- Hand-turned jack at the end of a stabiliser arm; it sets a foot on the ground to steady a machine.
- Heights from the floor: threaded nut from 130 to 150 mm, arm above it up to 200 mm with a 22 mm clearance hole.
- Below: a swivel foot 30 mm high with an M12 thread 18 mm deep. Above: a handwheel with an M12 bore 18 mm long. Both go on with medium thread lock, so that raising the jack doesn't unscrew them.
- The foot must reach the floor, and 30 mm lower where the ground falls away.
- Load 3 kN down, with 600 N sideways at the foot as the machine rocks. It must not turn back by itself.
- Rain and dirt; 480 a year.

With the foot on the floor, the screw's lower shoulder is 30 mm up and the arm's top 200 mm. That takes 170 mm, and the 30 mm of reserve makes the threaded length 200.

The side push sets the diameter. With the foot at its lowest, 600 N at the floor, 160 mm below the nut, bends the screw with 96 N m. An M20 core of 16.9 mm takes that at about 200 MPa; an M12 would see over 1,000. The 2.5 mm pitch climbs at only 2.5 degrees, so the jack holds where it is left.

I turn it from C45 and zinc plate it. Both ends carry the same 16 mm long M12 stub, one for the foot and one for the handwheel, so it can go in either way up. A relief of 9.4 mm at each shoulder lets foot and wheel screw home; there 3 kN gives 43 MPa, and the side push at the floor up to 220 more.

The part in OpenSCAD (millimetres):

```openscad
// Jack screw. M20, with an M12 stub for the foot and one for the handwheel.
// z runs up from the lower shoulder, which is 30 mm above the floor when the
// foot stands on it.

$fn = 96;

JACK_D = 20;
JACK_L = 200;
STUB_RELIEF = [9.4, 3.5];

r = JACK_D / 2;
neck = STUB_RELIEF[0];
width = STUB_RELIEF[1];

end = [
    [0, -16], [4.8, -16], [6, -14.8], [6, -width],
    [neck / 2, -width], [neck / 2, 0], [r - 1.6, 0], [r, 1.6]
];

module screw() {
    rotate_extrude()
        polygon(concat(
            end,
            [for (i = [len(end) - 1 : -1 : 0]) [end[i][0], JACK_L - end[i][1]]]
        ));
}

screw();
```
